Joins a robot's upper arm to its forearm, and rides at the end of the upper arm. Datum: elbow axis (y) at the origin; z up, forearm towards −x; mm.

- At y 50: elbow reducer, pilot 236 × 54 deep, twelve M12 on a 258 circle. At y −37: its motor, pilot 180, four M12 on 215. The two must be in line within 0.03.
- Forearm axis: along x at z 210. Bearing outside 210, from x −178 to −153; its clamp ring at x −160, sixteen M8 on 230. Fixed gear ring 152, from x −142 to −125, twelve M8 on 133, centred to the bearing within 0.01.
- At x −25: a motor carrier, on seven M6 and two 6 mm dowels. It closes an oil-filled room for gears that reach 155 to either side of the forearm axis.
- Two rubber end stops, 183 from the elbow axis at y 50. The elbow swings 165° down from straight, where the forearm points on along the upper arm; a lug on the upper arm, 24° wide and centred towards the shoulder, meets each stop a degree past the limit.
- Torque 3,920 Nm at the elbow.
- On top: 20 kg of equipment, a small terminal box on two M5 screws, and a cable clamp.
- 300 a year.

Every kilogram here loads the shoulder, so the housing is aluminium. A356 casts well in sand, and one core forms both the forearm's bearing well and the gear room.

- The mould parts through the forearm's axis, so that barrel and gear case draw from both halves, but for two places that would lock in the sand. The gear case's underside drops by 12 between y −28 and y −63, and the cable clamp's pad stands 10 above the case as cast. The pattern must have a loose piece for each.
- At 3,920 Nm each of the twelve reducer screws holds 3,920 / (0.129 × 12) = 2.5 kN by friction. Their threads are 26 deep, just over twice the diameter, because the metal is soft.
- Milling alone would not keep the two pairs of seats in line. Reducer and motor seats are ground together, and so are the seats of bearing and gear ring.
- Each end stop has a cast abutment 36 high behind it, so that a blow doesn't shear its screws.
- A rib runs from the oil drain's boss to the gear case. The top carries a machined pad with two M5 threads for the terminal box, and another for the cable clamp. The 20 kg of equipment still needs threads of its own.

The model, in CadQuery:

```python
"""Elbow housing. Axis 3 is the elbow's and axis 4 the forearm's; their reducers and motors bear the same numbers. Motors 4 and 5 sit on the carrier."""

import cadquery as cq
from math import asin, atan2, cos, dist, pi, radians, sin, tan

FOREARM_RISE = 210
DRAFT = 1.5  # degrees, on cast walls
STOCK = 4  # on cast faces that are machined
LEAD_IN = 0.8  # chamfer at the mouth of a seat
PAPER_T = 0.5  # gasket paper
PITCH = {3: 0.5, 4: 0.7, 5: 0.8, 6: 1, 8: 1.25, 10: 1.5, 12: 1.75, 16: 2, 20: 2.5, 24: 3}  # ISO 261
CLEAR = {3: 3.4, 4: 4.5, 5: 5.5, 6: 6.6, 8: 9, 10: 11, 12: 13.5, 16: 17.5, 20: 22, 24: 25}  # ISO 273
GAUGE_D = 10
CENTRE = (0, 0)
WAYS = {"+X": (1, 0, 0), "-X": (-1, 0, 0), "+Y": (0, 1, 0), "-Y": (0, -1, 0), "+Z": (0, 0, 1), "-Z": (0, 0, -1)}


def face_at(way, level, at=CENTRE):
    origin = {"X": (level, *at), "Y": (at[0], level, at[1]), "Z": (*at, level)}[way[1]]
    return cq.Plane(origin, (0, 1, 0) if way[1] == "X" else (1, 0, 0), WAYS[way])


def polar(r, angle, centre=CENTRE):
    return (centre[0] + r * cos(radians(angle)), centre[1] + r * sin(radians(angle)))


def ring(count, circle):
    """A bolt circle; its first hole lies half a pitch from the u axis."""
    return [polar(circle / 2, (k + 0.5) * 360 / count) for k in range(count)]


def swung(places, angle=0, to=CENTRE):
    c, s = cos(radians(angle)), sin(radians(angle))
    return [(to[0] + u * c - v * s, to[1] + u * s + v * c, *rest) for u, v, *rest in places]


def seen(way, belt):
    """The belt in the coordinates of a face that looks that way."""
    return [(u, -v, r) for u, v, r in belt[::-1]] if way in ("+Y", "-Z", "-X") else list(belt)


def rounded(*corners):
    """The belt of a polygon whose corners are (u, v) or (u, v, radius)."""
    belt = []
    for k, (u, v, *radius) in enumerate(corners):
        a, b = ((cq.Vector(*corners[(k + step) % len(corners)][:2]) - cq.Vector(u, v)).normalized() for step in (-1, 1))
        r, sine = sum(radius), b.cross(a).z
        centre = cq.Vector(u, v) + (a + b) * (r / abs(sine) if r else 0)
        belt.append((centre.x, centre.y, r if sine > 0 else -r))
    return belt


def oblong(u0, u1, v0, v1, r=0):
    return rounded((u0, v0, r), (u1, v0, r), (u1, v1, r), (u0, v1, r))


def disc(d, at=CENTRE):
    return [(*at, d / 2)]


def grown(belt, by):
    return [(u, v, r + by) for u, v, r in belt]


def wraps(belt):
    """For each circle of a belt: where the belt meets it, the middle of the wrap, and where it leaves."""
    heads = [atan2(b[1] - a[1], b[0] - a[0]) - asin((b[2] - a[2]) / dist(a[:2], b[:2])) for a, b in zip(belt, belt[1:] + belt[:1])]
    out = []
    for k, (u, v, r) in enumerate(belt):
        turn = (heads[k] - heads[k - 1]) % (2 * pi) - (2 * pi if r < 0 else 0)
        out.append([(u + r * sin(heads[k - 1] + part * turn), v - r * cos(heads[k - 1] + part * turn)) for part in (0, 0.5, 1)])
    return out


def outline(belt, plane="XY"):
    section = cq.Workplane(plane)
    if len(belt) == 1:
        u, v, r = belt[0]
        return section.moveTo(u, v).circle(r)
    points = wraps(belt)
    section = section.moveTo(*points[-1][2])
    for (_, _, r), (start, middle, end) in zip(belt, points):
        section = section.lineTo(*start)
        if r:
            section = section.threePointArc(middle, end)
    return section.close()


def boss(way, level, belt, height, edge=0, draft=DRAFT):
    """A cast extrusion: it tapers away from its level, and its top edge is rounded."""
    form = outline(seen(way, belt)).extrude(height, taper=draft)
    if edge:
        form = form.edges(">Z").fillet(edge)
    return cq.Workplane(obj=form.val().moved(face_at(way, level).location))


def slab(belt, low, high, edge=0):
    """A cast extrusion to both sides of a parting through the origin."""
    return boss("-Y", 0, belt, -low, edge).union(boss("+Y", 0, belt, high, edge))


def blended(part, feature, r):
    """Adds a feature and rounds the corners that it makes with the rest."""
    old = cq.Compound.makeCompound([*part.edges().vals(), *feature.edges().vals()])

    def is_new(edge):
        return cq.Vertex.makeVertex(*edge.positionAt(0.5).toTuple()).distance(old) > 1e-3

    return part.union(feature).edges().filter(is_new).fillet(r)


def spin(axis, corners, at=CENTRE):
    """A revolve of corners (radius, level) or (radius, level, fillet)."""
    plane = face_at("+" + axis, 0, at)
    section = outline(rounded(*corners), cq.Plane(plane.origin, plane.xDir, -plane.yDir))
    return section.revolve(360, (0, 0, 0), (0, 1, 0))


def pocket(way, level, belt, above=2 * STOCK):
    return outline(seen(way, belt), face_at(way, level)).extrude(above)


def land(way, level, at, d):
    return cq.Workplane(face_at(way, level, at)).circle(d / 2).extrude(2 * STOCK)


def seat(way, level, at, d, depth, fit=True):
    r, out = d / 2, sum(WAYS[way])
    mouth = [(r, -LEAD_IN), (r + LEAD_IN, 0)] if fit else [(r, 0)]
    corners = [(0, -depth), (r, -depth), *mouth, (0, 0)]
    return spin(way[1], [(q, level + out * h) for q, h in corners], at)


def holes(way, level, spots, d, depth, thread=0, reamed=False, through=False, point=140):
    r = (d - (PITCH[d] if thread else 0.2 * reamed)) / 2
    bottom = depth + (1 if reamed and not through else 0)
    tip = 0 if through else r / tan(radians(point / 2))
    drill = cq.Workplane().circle(d / 2).extrude(-(thread or depth))
    drill = drill.union(spin("Z", [(0, -bottom - tip), (r, -bottom), (r, 0), (0, 0)]))
    return cq.Workplane(obj=cq.Compound.makeCompound([drill.val().moved(face_at(way, level, at).location) for at in spots]))


def tapped(way, level, spots, d, length, through=False):
    return holes(way, level, spots, d, length if through else length + 2 * PITCH[d], length, through=through)


def machine(part, *tools):
    """Takes machined features off the part."""
    return cq.Workplane(obj=part.val().cut(*[tool.val() for tool in tools]).clean())


MOTOR_PILOT_D, MOTOR_CIRCLE, MOTOR_SCREW = 180, 215, 12
MOTOR_PILOT = 8
REDUCER_3_PILOT, REDUCER_3_REAR, REDUCER_3_REACH = 236, 54, 55
REDUCER_3_SCREWS = (12, 12, 258)  # screws: count, size, circle
MOTOR_GAP = 33  # from the motor's flange to its reducer
CLAMP_SCREWS = [(0, -29), (0, 29)]
ARM_SEAT_Y = 105
BUFFER_BACK = 18
BUFFER_T = 34
BUFFER_SCREWS = [(-BUFFER_T - BUFFER_BACK / 2, v) for v in (-16, 16)]  # from the middle of the buffer's face
BUFFER_Y = 50
ELBOW_LUG = 12  # half the angle of the lug that the elbow's buffers meet
REDUCER_3_Y = ARM_SEAT_Y - REDUCER_3_REACH
MOTOR_3_Y = REDUCER_3_Y - REDUCER_3_REAR - MOTOR_GAP
ELBOW_BUFFERS = [(polar(183, 182), 272), (polar(183, ELBOW_LUG + 1), ELBOW_LUG - 89)]
ELBOW_DISC = [(-8, -6, 144), (8, -6, 144)]
ELBOW_GATE_Z = -148
ELBOW_GAUGE = polar(148, 240)  # it faces a gauge hole in the upper arm when the forearm stands square to that arm
WEB_Y = MOTOR_3_Y + 12
EAR_Y = WEB_Y + 2
ABUTMENT_H = 36  # behind each buffer block
ROLL_AXIS = (0, FOREARM_RISE)
BARREL_X = -160
BULKHEAD_X = -125
GEAR_FLOOR_X = -80
CASE_X = -25
WHEEL, PINION = 57, 48  # teeth of module 2
MOTOR_4_DIP = 8
MOTOR_4, MOTOR_5 = polar(WHEEL + PINION, 180 + MOTOR_4_DIP, ROLL_AXIS), polar(WHEEL + PINION, 0, ROLL_AXIS)
CASE_END = [(36, -58, 8), (58, -36, 8), (58, 36, 8), (36, 58, 8)]  # a flat face between two chamfers, about a motor's axis
GEAR_CASE = [*swung(CASE_END, 180, MOTOR_4), (-66, MOTOR_4[1] - 58, 8), (-28, 112, -29), (*ROLL_AXIS, 69), *swung(CASE_END, 0, MOTOR_5), (0, FOREARM_RISE + 4, 72)]
CASE_SCREWS = [*(polar(59, a, MOTOR_4) for a in (90, 180, 270)), *(polar(59, a, MOTOR_5) for a in (90, 0, 270)), polar(69, 90, ROLL_AXIS)]
CASE_DOWELS = [(-56, 258), (56, 156)]
CASE_FACE_X = CASE_X - PAPER_T
ROLL_SCREWS = ring(12, 133)
RING_SCREWS = ring(16, 230)
ROLL_BEARING, ROLL_BEARING_X = (150, 210, 25), (-178, -153)
CIRCULAR_SPLINE_D = 152
CIRCULAR_SPLINE_X = -142
TOP_Z, TOOL_BOX_AT = 300, (-72, -12)
TOOL_BOX_SCREWS = [(-38, -24), (38, 24)]
ELBOW_CLAMP = (288, (-66, 92), -25)
ELBOW_PLUG = (-128, (-150, 202))  # roll bearing, reducer 4 and the spur gears share an oil bath, which drains here with the forearm down
CASE_PLUG = (175, (-58, FOREARM_RISE))  # filler and level
AXIS_3_PLUGS = [(0, -106), (32, 106)]


def buffer_spots(buffers):
    return [spot for at, heading in buffers for spot in swung(BUFFER_SCREWS, heading, at)]


def reducer_well(pilot, rear, face):
    """As cast: the well that is bored for a reducer, and the hole for its pinion."""
    floor, r = face - rear - 3, pilot / 2 - STOCK
    return spin("Y", [(0, floor - 65), (50, floor - 65), (52, floor), (r - 1, floor, 3), (r + 1.5, face + 40), (0, face + 40)])


def about_buffer(at, heading, *corners):
    """An outline whose corners are counted from the back of a buffer block: forward, and toward axis 3."""
    side = 1 if at[0] < 0 else -1
    return swung(rounded(*[(u - BUFFER_T - BUFFER_BACK, v * side, r) for u, v, r in corners][::side]), heading, at)


EAR = [(22, -32, 8), (22, 80, 8), (-46, 80, 8), (-22, -32, 8)]
ABUTMENT = [(STOCK, -30, 3), (STOCK, 38, 3), (-35, 38, 6), (-20.5, -30, 7)]
EAR_SEAT = [(32, -44, 11), (32, 72, 11), (0, 72, 11), (0, -44, 11)]


def elbow_body():
    elbow = slab(ELBOW_DISC, MOTOR_3_Y + 10, REDUCER_3_Y + STOCK, 5)
    web = rounded((-146, 0, 4), (-30, 60, 10), (-30, 175, 6), (-157, 175, 6), (-157, 90, 60))
    elbow = blended(elbow, slab(web, WEB_Y, REDUCER_3_Y - 3, 3), 3)
    elbow = blended(elbow, boss("-Y", 0, oblong(-98, 98, -98, 98, 14), STOCK - MOTOR_3_Y), 5)
    for at in AXIS_3_PLUGS:
        elbow = elbow.union(boss("-Y", 0, disc(34, at), STOCK - MOTOR_3_Y))
    for buffer in ELBOW_BUFFERS:
        elbow = elbow.union(slab(about_buffer(*buffer, *EAR), EAR_Y, REDUCER_3_Y + STOCK))
        elbow = elbow.union(boss("+Y", BUFFER_Y, about_buffer(*buffer, *ABUTMENT), ABUTMENT_H, 2))
    elbow = elbow.union(slab([(*ELBOW_GAUGE, 11), (ELBOW_GAUGE[0] * 0.75, ELBOW_GAUGE[1] * 0.75, 34)], WEB_Y - 4, REDUCER_3_Y - 3, 2))
    barrel = spin("X", [(0, BARREL_X - STOCK), (125, BARREL_X - STOCK), (125, -140, 4), (97, -132, 10), (88, -86, 6), (0, -84)], ROLL_AXIS)
    elbow = blended(elbow, barrel, 5)
    return (
        elbow.union(boss("-X", CASE_X + STOCK, GEAR_CASE, CASE_X + STOCK - GEAR_FLOOR_X + 9, 7, 1))
        .union(slab(oblong(-134, CASE_X, 250, TOP_Z + STOCK + 1, 6), -52, 28, 3))
        .union(boss("+Z", 255, swung(oblong(-19, 19, -42, 42, 10), ELBOW_CLAMP[2], ELBOW_CLAMP[1]), ELBOW_CLAMP[0] + STOCK - 255))
        .union(boss("-Y", 0, [(*ELBOW_PLUG[1], 16), (-138, ELBOW_PLUG[1][1], 16)], STOCK - ELBOW_PLUG[0]))
        .union(boss("-Y", -60, [(x, ELBOW_PLUG[1][1], 13) for x in (-138, GEAR_FLOOR_X)], 56, 6))  # the rib from that boss to the gear case
        .union(boss("+Y", CASE_PLUG[0] - 12, disc(30, CASE_PLUG[1]), 12 + STOCK))
        .cut(boss("-Y", 70, [(-123, 100, 15), (-102, 118, 13)], 69, 6, 2))  # a pocket in the web's far side
    )


def elbow_room():
    """The well of reducer 4 and the room of the spur gears."""
    room = spin("X", [(0, BARREL_X - STOCK), (87, BARREL_X - STOCK), (87, CIRCULAR_SPLINE_X - STOCK), (72, CIRCULAR_SPLINE_X - STOCK), (72, BULKHEAD_X - STOCK),
                      (45, BULKHEAD_X - STOCK), (45, -100), (62, -98, 4), (62, CASE_X + STOCK), (0, CASE_X + STOCK)], ROLL_AXIS)
    for at in (MOTOR_4, MOTOR_5):
        room = room.union(spin("X", [(0, GEAR_FLOOR_X), (52.5, GEAR_FLOOR_X, 4), (52.5, CASE_X + STOCK), (0, CASE_X + STOCK)], at))
    return room


elbow = elbow_body().cut(elbow_room()).cut(reducer_well(REDUCER_3_PILOT, REDUCER_3_REAR, REDUCER_3_Y))

# faces and seats
elbow = machine(
    elbow,
    pocket("+Y", REDUCER_3_Y, grown(ELBOW_DISC, 2), STOCK + 1),  # reducer 3 face
    *[pocket("+Y", BUFFER_Y, about_buffer(*buffer, *EAR_SEAT), ABUTMENT_H + 1) for buffer in ELBOW_BUFFERS],  # buffer seats
    pocket("-Y", MOTOR_3_Y, oblong(-104, 104, -128, 102, 11)),  # motor 3 face
    # these two hold the sun on the motor's shaft within 0.03 of the reducer's axis
    seat("+Y", REDUCER_3_Y, CENTRE, REDUCER_3_PILOT, REDUCER_3_REAR + 1),  # reducer 3 pilot
    seat("-Y", MOTOR_3_Y, CENTRE, MOTOR_PILOT_D, MOTOR_PILOT + 1),  # motor 3 pilot
    land("-Y", MOTOR_3_Y, AXIS_3_PLUGS[1], 40),  # filler seat
    land("+Y", *CASE_PLUG, 40),  # oil filler seat
    land("-Y", *ELBOW_PLUG, 60),  # plug seat
    land("-X", BARREL_X, ROLL_AXIS, 256),  # barrel face
    land("-X", BARREL_X, (ELBOW_PLUG[0], ELBOW_PLUG[1][1]), 44),  # drain boss
    seat("-X", BARREL_X, ROLL_AXIS, ROLL_BEARING[1], ROLL_BEARING_X[1] - BARREL_X),  # roll bearing seat
    seat("-X", ROLL_BEARING_X[1], ROLL_AXIS, 182, CIRCULAR_SPLINE_X - ROLL_BEARING_X[1], False),  # retainer room
    seat("-X", CIRCULAR_SPLINE_X, ROLL_AXIS, CIRCULAR_SPLINE_D, BULKHEAD_X - CIRCULAR_SPLINE_X),  # reducer 4 pilot
    pocket("+X", CASE_FACE_X, grown(GEAR_CASE, 2), STOCK + 1),  # gear case face
    pocket("-Z", ELBOW_GATE_Z, oblong(-40, 40, -60, 60)),  # gate
    pocket("+Z", TOP_Z, oblong(-127, CASE_X + 10, -58, 34, 11), 12),  # top pad
    land("+Z", ELBOW_CLAMP[0], ELBOW_CLAMP[1], 96),  # clamp pad
)

# holes
elbow = machine(
    elbow,
    tapped("+Y", REDUCER_3_Y, ring(REDUCER_3_SCREWS[0], REDUCER_3_SCREWS[2]), REDUCER_3_SCREWS[1], 26),  # reducer 3 screws
    holes("-Y", EAR_Y, buffer_spots(ELBOW_BUFFERS), CLEAR[8], BUFFER_Y - EAR_Y, through=True),  # buffer screws
    tapped("-Y", MOTOR_3_Y, ring(4, MOTOR_CIRCLE), MOTOR_SCREW, MOTOR_SCREW + 8),  # motor 3 screws
    holes("-Y", WEB_Y - 4, [ELBOW_GAUGE], GAUGE_D, REDUCER_3_Y + 4 - WEB_Y, reamed=True, through=True),  # gauge hole
    tapped("-Y", MOTOR_3_Y, AXIS_3_PLUGS, 12, 32, True),  # drain and filler
    holes("+Y", CASE_PLUG[0], [CASE_PLUG[1]], 12, 20, 16, through=True),  # oil filler
    holes("-Y", ELBOW_PLUG[0], [ELBOW_PLUG[1]], 12, 44, 16, through=True),  # oil drain
    tapped("-X", BARREL_X, swung(RING_SCREWS, to=ROLL_AXIS), 8, 17),  # front ring screws
    tapped("-X", BULKHEAD_X, swung(ROLL_SCREWS, to=ROLL_AXIS), 8, 19),  # reducer 4 screws
    tapped("+X", CASE_FACE_X, CASE_SCREWS, 6, 15),  # carrier screws
    holes("+X", CASE_FACE_X, CASE_DOWELS, 6, 11, reamed=True),  # carrier dowels
    tapped("+Z", TOP_Z, swung(TOOL_BOX_SCREWS, to=TOOL_BOX_AT), 5, 11),  # box screws
    tapped("+Z", ELBOW_CLAMP[0], swung(CLAMP_SCREWS, ELBOW_CLAMP[2], ELBOW_CLAMP[1]), 6, 14),  # clamp screws
)

result = elbow
```
